We need the floor under all three bays of a field robot; 30 a year. Datum: ground under the drive axle, x left, y rearward, z up.

It lies between two 75 mm cross tubes of weldable aluminium, at y −326, z 588 and y 425, z 698. Side walls stand on it at x ±216. Outer posts stand at x ±639, y −201 and 295. The pods' rear covers lean 7 degrees forward and screw on at about y 420, z 800 to 880, x ±300 to ±580. Each cover has two gas-spring anchors, 4 mm plates that pass forward through the floor's rear edge at about x ±335 and ±535, down to z 857 and 830. The bumper's guides, 50 mm wide, are welded under the floor at x ±605, y −280 to −95.

It carries 980 N of liquids, a 210 N generator (feet at x −445 ±105, y 35 ±160) and a 140 N battery, doubled in ruts. The battery leaves forward over the front tube. The generator needs 250 cm² of air inlet below it and as much outlet behind y 300. The product tank's feet are at x ±140, y 230 ±100, and its sump hangs through. Other units' hole patterns come with the layout sheet. Rain and spills must drain.

One sheet has to be floor, lips and rear wall, so I fold it from 3 mm 5052, laser-cut, with 4 mm inner radii. The front and rear uprights stand at y −288.5 and 387.5, where they just touch the cross tubes. They can be welded along the tubes, and they stiffen the tray across its width.

Above the rear tube the wall steps back about 40 mm and leans 7 degrees, which gives the rear covers a flat seat with holes for M5 clinch nuts. The front lip is 157 mm high toward its ends but only 67 mm within x ±300. There it stays below the tube's top, so the battery needs to clear only the tube.

Under the generator, 24 slots of 16 × 80 give 297 cm² of inlet. An opening and eight upright slots behind it give 275 cm² of outlet. Drain holes of 10 mm let water out.

The part in FreeCAD (millimetres):

```python
"""Floor."""

import math
import FreeCAD as App
import Part
from FreeCAD import Vector

PITCH = 7
FRONT, REAR = (-326, 588), (425, 698)  # y, z of the cross tubes
TUBE_D = 75
HOOP_D = 50
HOOP_X = 241
SHEET, PLATE = 2, 3
BEND_R = {2: 2, 3: 4, 4: 5, 5: 6.5, 6: 8}  # inner radius for each thickness
WALL_X = HOOP_X - HOOP_D // 2
FLOOR_Z, FLOOR_X, FLOOR_LIP_X = 536, 639, 600
FLOOR_FRONT, FLOOR_BACK = FRONT[0] + TUBE_D / 2, REAR[0] - TUBE_D / 2
POD_X = (280, 652)
POD_FALL = 8
POD_W = 370
POD_BACK_V = 773
POD_HINGES, POD_LIP_W = (-90, -290), 220
POD_BACK_SCREWS = [(x, w) for x in (300, 440, 580) for w in (120, 200)]
LID_RIB_T = 4
ROD_X = 605
GUIDE_Y = -274
GUIDE_W = 50
GUIDE_T = 6
SENSOR_Y = -250
BATTERY = (330, 190, 210)
BATTERY_AT = (0, -25)
CAN_AT = (357, -183)
STRAP_FOOT = 32
GENERATOR = (290, 510, 425)
GENERATOR_AT = (-445, 35)
DUCT_X = 124
DUCT_GAP = 7
DUCT_Y = GENERATOR_AT[1] + GENERATOR[1] / 2 + DUCT_GAP
EARTH_AT, TAP_Y = (-185, -255), 40
SUMP_HOLE = (-100, -52, 78, 52)
DRAINS = [(s * 200, y) for s in (-1, 1) for y in (-150, 365)] + [(CAN_AT[0] + s * 54, CAN_AT[1] + 94) for s in (-1, 1)]


def corners(x, y):
    return [(i * x, j * y) for i in (-1, 1) for j in (-1, 1)]


GENERATOR_FEET = corners(105, 160)
FLOOR_UNITS = {  # x, y, screw, holes
    "Product tank": (0, 230, 8, corners(140, 100)),
    "Rinse tank": (515, -80, 8, [(-50, -100), (-50, 100), (50, 20), (50, 100)]),
    "Water tank": (515, 220, 8, corners(50, 90)),
    "Charger": (0, -205, 5, corners(110, 45)),
    "Pump": (355, 85, 5, corners(35, 45)),
    "Selector valve": (355, 290, 5, [(-20, 0), (20, 0)]),
    "Filter": (355, -40, 5, [(-20, 0), (20, 0)]),
    "Pressure valve": (258, 150, 5, [(0, -20), (0, 20)]),
}
CLEAR = {3: 3.4, 4: 4.5, 5: 5.5, 6: 6.6, 8: 9, 10: 11, 12: 13.5}
CLINCH_HOLE = {4: 5.4, 5: 6.4, 6: 8.7}
GROMMET_HOLE = 20
FLOOR_WAYS = [(258, 620), (297, 620), (-242, 620), (-274, 620)]
SENSOR_WAY = (150, -140)
HOSE_WAYS = [(262, 300), (258, 55)]  # x, y of the grommets to and from the sump
BODY = App.Placement(Vector(0, *FRONT), App.Rotation(Vector(1, 0, 0), PITCH))
Z = Vector(0, 0, 1)


def tilt(v, w):
    """y, z of a point of the leaning body."""
    p = BODY.multVec(Vector(0, v, w))
    return p.y, p.z


def shifted(points, x, y):
    return [(x + a, y + b) for a, b in points]


def outline(points):
    """A face through corners (x, y) or (x, y, radius)."""
    spots, runs = [Vector(p[0], p[1], 0) for p in points], []
    for k, b in enumerate(spots):
        radius = points[k][2] if len(points[k]) > 2 else 0
        if radius:
            u, v = (spots[k - 1] - b).normalize(), (spots[(k + 1) % len(spots)] - b).normalize()
            half = u.getAngle(v) / 2
            reach = radius / math.tan(half)
            runs.append((b + u * reach, b + (u + v).normalize() * (radius / math.sin(half) - radius), b + v * reach))
        else:
            runs.append((b,))
    edges = []
    for run, after in zip(runs, runs[1:] + runs[:1]):
        if len(run) == 3:
            edges.append(Part.Arc(*run).toShape())
        if (after[0] - run[-1]).Length > 1e-6:
            edges.append(Part.LineSegment(run[-1], after[0]).toShape())
    return Part.Face(Part.Wire(edges))


def panel(x0, y0, x1, y1, r=0):
    return outline([(x0, y0, r), (x1, y0, r), (x1, y1, r), (x0, y1, r)])


def bent(points, t):
    """The section of a sheet that lies to the left of the points."""
    spots = [Vector(p[0], p[1], 0) for p in points]
    lefts = [Z.cross((b - a).normalize()) for a, b in zip(spots, spots[1:])]
    near, far = [], []
    for k, p in enumerate(spots):
        a, b = lefts[max(k - 1, 0)], lefts[min(k, len(lefts) - 1)]
        q, turn = p + (a + b) * (t / (1 + a.dot(b))), a.cross(b).z
        r = BEND_R[t]
        radii = (0, 0) if abs(turn) < 1e-9 else (r + t, r) if turn > 0 else (r, r + t)
        near.append((p.x, p.y, radii[0]))
        far.append((q.x, q.y, radii[1]))
    return outline(near + far[::-1])


def pos(x, y, z=0):
    return App.Placement(Vector(x, y, z), App.Rotation())


def across(x):
    """The plane at x, with y and z as its axes."""
    return App.Placement(Vector(x, 0, 0), App.Rotation(Vector(1, 1, 1), 120))


def facing(y):
    """The plane at y, with x and z as its axes; it looks forward."""
    return App.Placement(Vector(0, y, 0), App.Rotation(Vector(1, 0, 0), 90))


def level(z):
    return pos(0, 0, z)


def pad(plane, face, amount):
    solid = face.extrude(Vector(0, 0, amount))
    solid.Placement = plane
    return solid


def holes(plane, points, d, depth):
    """Holes from the plane along its normal."""
    pins = []
    for p in points:
        pin = Part.makeCylinder(d / 2, depth)
        pin.Placement = plane * pos(*p)
        pins.append(pin)
    return pins


STRAP_SCREWS = [(s * (BATTERY[0] / 2 + STRAP_FOOT - 10), BATTERY_AT[1]) for s in (-1, 1)]
SENSOR_HOLES = [(-22, 0), (22, 0)]
POD_BACK_PLANE = BODY * facing(POD_BACK_V - SHEET)


def make_floor():
    """One tray under all three bays."""
    under = FLOOR_Z - PLATE
    on = level(under)
    back = [(FLOOR_BACK, under), (FLOOR_BACK, 744), tilt(POD_BACK_V - SHEET, 92), tilt(POD_BACK_V - SHEET, POD_LIP_W)]
    floor = pad(across(-FLOOR_LIP_X), bent([(FLOOR_FRONT, 690), (FLOOR_FRONT, under), *back], PLATE), 2 * FLOOR_LIP_X)
    cuts = [pad(facing(FLOOR_FRONT + PLATE), panel(-300, 600, 300, 720, 10), PLATE)]
    floor = floor.fuse(pad(on, panel(-FLOOR_X, -255, FLOOR_X, 355, 3), PLATE)).removeSplitter()
    guides = pad(on, panel(-ROD_X - GUIDE_W / 2, GUIDE_Y - GUIDE_T, ROD_X + GUIDE_W / 2, 0), PLATE)  # over the bumper's guides
    floor = floor.fuse(guides).removeSplitter()
    cuts.append(pad(facing(500), panel(-WALL_X - 3, 730, WALL_X + 3, 950), 130))
    for s in (-1, 1):
        for x in POD_HINGES:  # the pods' anchors pass here
            cuts.append(pad(sided(s, BODY * POD * pos(x, 0) * facing(POD_BACK_V)), panel(-LID_RIB_T, ANCHOR_LOW - 4, LID_RIB_T, 0, 3), 10))
    for x, y, d, spots in FLOOR_UNITS.values():
        cuts += holes(on, shifted(spots, x, y), CLEAR[d], PLATE)
    cuts += holes(on, shifted(GENERATOR_FEET, *GENERATOR_AT), CLEAR[8], PLATE)
    cuts += holes(on, STRAP_SCREWS, CLINCH_HOLE[6], PLATE)
    cuts += holes(on, shifted(SENSOR_HOLES, 0, SENSOR_Y), 4, PLATE)
    cuts += holes(on, [SENSOR_WAY, *HOSE_WAYS], GROMMET_HOLE, PLATE)
    cuts.append(pad(on * pos(*FLOOR_UNITS["Product tank"][:2]), panel(*SUMP_HOLE, 20), PLATE))
    cuts += holes(facing(FLOOR_BACK), FLOOR_WAYS, GROMMET_HOLE, PLATE)
    cuts += holes(POD_BACK_PLANE, [(s * x, w) for s in (-1, 1) for x, w in POD_BACK_SCREWS], CLINCH_HOLE[5], PLATE)
    cuts += holes(on, [EARTH_AT], 5, PLATE)
    cuts += holes(on, DRAINS, 10, PLATE)
    cuts += holes(on, shifted([(0, TAP_Y)], *FLOOR_UNITS["Water tank"][:2]), 32, PLATE)
    x = GENERATOR_AT[0]
    for at in range(-75, 76, 30):  # the generator's cooling air comes in here, 297 cm2
        for y in range(-250, 66, 105):
            cuts.append(pad(on, panel(x + at - 8, y, x + at + 8, y + 80, 7), PLATE))
    cuts.append(pad(on, panel(x - DUCT_X + 14, DUCT_Y + 6, x + DUCT_X - 14, FLOOR_BACK - 16, 8), PLATE))  # and leaves here and through the slots below, 275 cm2 in all
    for at in range(-98, 99, 28):
        cuts.append(pad(facing(FLOOR_BACK), panel(x + at - 9, 560, x + at + 9, 650, 8), PLATE))
    return floor.cut(cuts).removeSplitter()


POD = App.Placement(Vector(POD_X[1], 0, POD_W), App.Rotation(Vector(0, 1, 0), POD_FALL))  # the left lid's top at its outer edge
ANCHOR_LOW = -236


def sided(side, place):
    """The place on the left, or its mirror image on the right."""
    p, (a, b, c, d) = place.Base, place.Rotation.Q
    return App.Placement(Vector(side * p.x, p.y, p.z), App.Rotation(a, side * b, side * c, d))


result = make_floor()
Part.show(result)
```
